Design the bottom cup of a slim wing servo. Coordinates run from the centre of its 30 x 10 mm joint face, z up.

- It covers a motor at x -7.9: 10 mm diameter to z -14.7, then an 8.2 mm cap to z -17. Film labels can cover openings in the broad sides.
- A board hangs in it from x -0.3 to 11.3, down to z -17, wired to the motor's end.
- The section above enters with a spigot 14.3 x 8.5 mm, 1.2 mm long, centred on x 5, corner radius 2.15 mm.
- Four M1.6 screws on 27 x 7 mm reach 4 mm below the joint.
- A lead grommet at the +x end grips a 1 mm wall in an opening 2.6 mm wide, down to z -4.9. Its heel is 3.8 mm wide.
- The wing frame ends the body at z -18.8 and has an M2.5 screw at x 0, z -21.9, in a 2.5 mm slot, carrying about 19 N.
- It must draw off for repair. Quantity: 4,000 a year; low mass matters.

With a 10 mm motor in a 10 mm case, the side walls must open. The 10.1 mm bore gets a window 4.4 mm wide on each side, which leaves edges 0.45 mm thick where a plain bore would leave feathers. At the joint the bore's 0.3 mm lead-in thins them to 0.12 mm, so they need careful deburring there.

Aluminium 6061-T6 is light and takes the M1.6 threads directly. They are cut 4.6 mm deep for 4 mm of screw, with the drill running on to 6 mm.

The board bay is 14.4 x 8.6 mm with 0.7 mm side walls, and its mouth locates the spigot with 0.05 mm of room a side. Its 2.2 mm corners suit a milling cutter and leave metal around the screws. A channel joins it to the motor bore for the wires. The floor is 0.8 mm.

The grommet's notch is open at the joint, so the case slides off past the lead. The frame tab, 10 mm wide and 2 mm thick, is milled in one with the cup.

CAD program (CadQuery, mm):

```python
"""Lower case. Origin: the middle of its joint face."""

import cadquery as cq

CASE_L, CASE_W, CASE_R = 30, 10, 0.9
LOWER_H = 18.5
EDGE = 0.2  # chamfer on handled edges
LEAD_IN = 0.3  # chamfer where one piece enters another
TAB_REACH = 6
TAB_T = 2
FOOT_W, FOOT_R, FOOT_EDGE, FOOT_HOLE, FOOT_HOLE_UP = 10, 0.8, 0.3, 2.9, 2.6  # the lower tab
SCREW_X, SCREW_Y = 13.5, 3.5
Z_LOWER_JOINT = TAB_REACH + LOWER_H
SCREW_D = 1.6
SCREW_PITCH = 0.35
THREAD_DEPTH = 4.6
TAP_DRILL_DEPTH = 6
CENTRES = (5.1, 5.5, 5.5, 5.5, 6)
OUTPUT_X = 8.7
PIN_X = (OUTPUT_X - CENTRES[4] - CENTRES[3], OUTPUT_X - CENTRES[4])
MOTOR_X = PIN_X[0] - CENTRES[0]
MOTOR_BORE, WINDOW_W, WINDOW_DEPTH = 10.1, 4.4, 14.9  # the can is as thick as the case: it shows in a window under each label
BAY_W, BAY_FROM, BAY_END, BAY_R, FLOOR_T = 8.6, -2.2, 12.2, 2.2, 0.8
LEAD_DROP = 2.3
NECK_W = 2.6
NECK_H = 5.2
NECK_L = 1
HEEL_ROOM_W = 4.2
HEEL_ROOM_R = 0.8
SCREW_PLACES = [(sx * SCREW_X, sy * SCREW_Y) for sx in (-1, 1) for sy in (-1, 1)]

lower = (
    cq.Workplane("XY")
    .rect(CASE_L, CASE_W)
    .extrude(-LOWER_H)
    .edges("|Z")
    .fillet(CASE_R)
    .faces("<Z")
    .edges()
    .chamfer(EDGE)
)

# lower tab
tab_outline = (
    cq.Workplane("XZ")
    .rect(FOOT_W, 2 * Z_LOWER_JOINT)
    .extrude(CASE_W, both=True)
    .edges("|Y")
    .fillet(FOOT_R)
)
tab_hole = (
    cq.Workplane("XZ")
    .moveTo(0, FOOT_HOLE_UP - Z_LOWER_JOINT)
    .circle(FOOT_HOLE / 2)
    .extrude(CASE_W, both=True)
)
tab = (
    cq.Workplane("XY", origin=(0, 0, -LOWER_H))
    .rect(FOOT_W, TAB_T)
    .extrude(-TAB_REACH)
    .edges("|Z")
    .fillet(FOOT_EDGE)
    .intersect(tab_outline)
    .cut(tab_hole)
)
lower = lower.union(tab)

# board bay
bay = (
    cq.Workplane("XY")
    .moveTo((BAY_FROM + BAY_END) / 2, 0)
    .rect(BAY_END - BAY_FROM, BAY_W)
    .extrude(FLOOR_T - LOWER_H)
    .edges("|Z")
    .fillet(BAY_R)
)
bay_rim = cq.selectors.BoxSelector(
    (BAY_FROM - 0.1, -BAY_W / 2 - 0.1, -0.1), (BAY_END + 0.1, BAY_W / 2 + 0.1, 0.1)
)
lower = lower.cut(bay).edges(bay_rim).chamfer(LEAD_IN)

# motor bore
lower = (
    lower.pushPoints([(MOTOR_X, 0)])
    .cskHole(MOTOR_BORE, MOTOR_BORE + 2 * LEAD_IN, 90, WINDOW_DEPTH)
    .pushPoints([(MOTOR_X, 0)])
    .rect(WINDOW_W, 2 * CASE_W)
    .cutBlind(-WINDOW_DEPTH)
)

# room for the brush cap, and the way of the motor's wires
lower = (
    lower.pushPoints([(MOTOR_X, 0)])
    .circle(BAY_W / 2)
    .cutBlind(FLOOR_T - LOWER_H)
    .pushPoints([(MOTOR_X / 2, 0)])
    .rect(-MOTOR_X, WINDOW_W)
    .cutBlind(FLOOR_T - LOWER_H)
)

# notch for the grommet's neck, and room for its heel
heel_room = (
    cq.Workplane("XY")
    .moveTo((OUTPUT_X + CASE_L / 2 - NECK_L) / 2, 0)
    .rect(CASE_L / 2 - NECK_L - OUTPUT_X, HEEL_ROOM_W)
    .extrude(-LEAD_DROP - NECK_H / 2)
    .edges("|Z")
    .fillet(HEEL_ROOM_R)
)
lower = (
    lower.cut(heel_room)
    .pushPoints([(OUTPUT_X + CASE_L / 4, 0)])
    .rect(CASE_L / 2, NECK_W)
    .cutBlind(-LEAD_DROP - NECK_H / 2)
)

# lead-in of the notch, behind the grommet's flange
notch_lead_in = (
    cq.Workplane("YZ", origin=(BAY_END, 0, 0))
    .polyline(
        [
            (-NECK_W / 2 - LEAD_IN, 0),
            (-NECK_W / 2, -LEAD_IN),
            (NECK_W / 2, -LEAD_IN),
            (NECK_W / 2 + LEAD_IN, 0),
        ]
    )
    .close()
    .extrude(CASE_L / 2 - BAY_END)
)
lower = lower.cut(notch_lead_in)

lower = (
    lower.pushPoints(SCREW_PLACES)
    .hole(SCREW_D, THREAD_DEPTH)
    .pushPoints(SCREW_PLACES)
    .hole(SCREW_D - SCREW_PITCH, TAP_DRILL_DEPTH)
)

result = lower
```
